Two equal water cylinders pass a child's thumb push of 15 N, at most 22 N, to the thumb of a toy hand. Each needs this piston with its rod, 200,000 a year in all. The barrel's bore grows from 12.45 to 12.57 mm over the seal's 14 mm stroke. The seal is an O-ring 9 × 2 mm, 50 Shore A, greased. With the wet face as datum and the piston fully in, the underside of the barrel's cap is at 20 mm, its top at 21.4 mm, and its hole is 8.7 mm. Outside the cap the rod receives a split plastic spigot, 5.6 mm at its shoulder, 5.35 mm near its end and 13 mm long, with two barbs 2.4 mm wide whose catching faces are 11 mm from the shoulder.

Head and rod are one ABS moulding, so no joint lies in the water. The head is 12.16 mm across and 6 mm long. Its back meets the cap after 14 mm, which ends the stroke.

The seal's groove has a 9 mm floor and is 2.6 mm wide. In the tapered bore the 2 mm cord is squeezed 14% at the inner end and 11% at the outer, enough to seal without much drag on a child's push.

The rod is 8.4 mm thick and ends level with the top of the cap. It is hollow for the spigot, with two windows 2.8 mm wide where the barbs catch. About 24 mm² remain there: 22 / 24 = 0.9 MPa.

The piece lies in the mould's parting, which frees the groove without a split ring. Slides core the head and the rod. The head's core goes 6.5 mm deep, on into the root of the rod, and leaves 1.6 mm between the two cores, in line with the walls of 1.4 to 1.8 mm. A core that ends within the head, 4.2 mm deep, would leave a solid plug 3.9 mm thick there, which cools slowly and may sink beside the seal's groove. A small flat on the head takes the gate, clear of the bore.

The part in FreeCAD (millimetres):

```python
"""Piston, with its wet face at z = 9 and its rod toward +z. The hollow rod takes a split spigot, whose barbs catch in two windows"""

import math
import FreeCAD as App
import Part
from FreeCAD import Vector

SLIP = 0.1
PIN_NOSE = 2
BORE = 12.4
BARREL_L = 29
PISTON_Z = 9
PISTON_L = 6
ROD_D = 8.4
SPIGOT_D = 5.6
ROD_GRIP = 13
SEAL_BORE = 9
CAP_T = 1.4


def lean(height, draft):
    return abs(height) * math.tan(math.radians(draft))


def block(x0, x1, y0, y1, z0, z1):
    return Part.makeBox(x1 - x0, y1 - y0, z1 - z0, Vector(x0, y0, z0))


def turned(profile):
    """A profile of (radius, z) corners revolved about z."""
    points = [Vector(x, 0, z) for x, z in profile]
    face = Part.Face(Part.makePolygon(points + points[:1]))
    return face.revolve(Vector(0, 0, 0), Vector(0, 0, 1), 360)


def piston_hollow():
    """Runs on into the rod's root, and leaves a wall of 1.6 before the rod's socket."""
    height = PISTON_L + 0.5
    return Part.makeCone(5.6 / 2, 5.6 / 2 - lean(height, 2), height, Vector(0, 0, PISTON_Z))


ROD_SHOULDER = BARREL_L + CAP_T
ROD_SEAT, SPIGOT_END = ROD_SHOULDER - ROD_GRIP + PIN_NOSE, SPIGOT_D - 2 * lean(ROD_GRIP, 0.55)


def rod_socket():
    floor = ROD_SHOULDER - ROD_GRIP - 0.3
    return turned([
        (0, floor),
        ((SPIGOT_END + SLIP) / 2, floor),
        ((SPIGOT_D + SLIP) / 2, ROD_SHOULDER - 0.4),
        (SPIGOT_D / 2 + 0.4, ROD_SHOULDER),
        (0, ROD_SHOULDER),
    ])


r, groove, seat, back = BORE / 2 - 0.12, SEAL_BORE / 2, PISTON_Z + PISTON_L / 2, PISTON_Z + PISTON_L
piston = turned([
    (0, PISTON_Z),
    (r - 0.3, PISTON_Z),
    (r, PISTON_Z + 0.3),
    (r, seat - 1.4),
    (groove, seat - 1.3),
    (groove, seat + 1.3),
    (r, seat + 1.4),
    (r, back - 0.1),
    (ROD_D / 2, back),
    (ROD_D / 2, ROD_SHOULDER),
    (0, ROD_SHOULDER),
])
piston = piston.cut(piston_hollow())
piston = piston.cut(rod_socket())
piston = piston.cut(block(-r, r, -1.4, 1.4, ROD_SEAT - PIN_NOSE, ROD_SEAT + 0.05))
piston = piston.cut(block(-r, r, r - 0.25, BORE, PISTON_Z, back))  # the flat takes the gate

result = piston.removeSplitter()
Part.show(result)
```
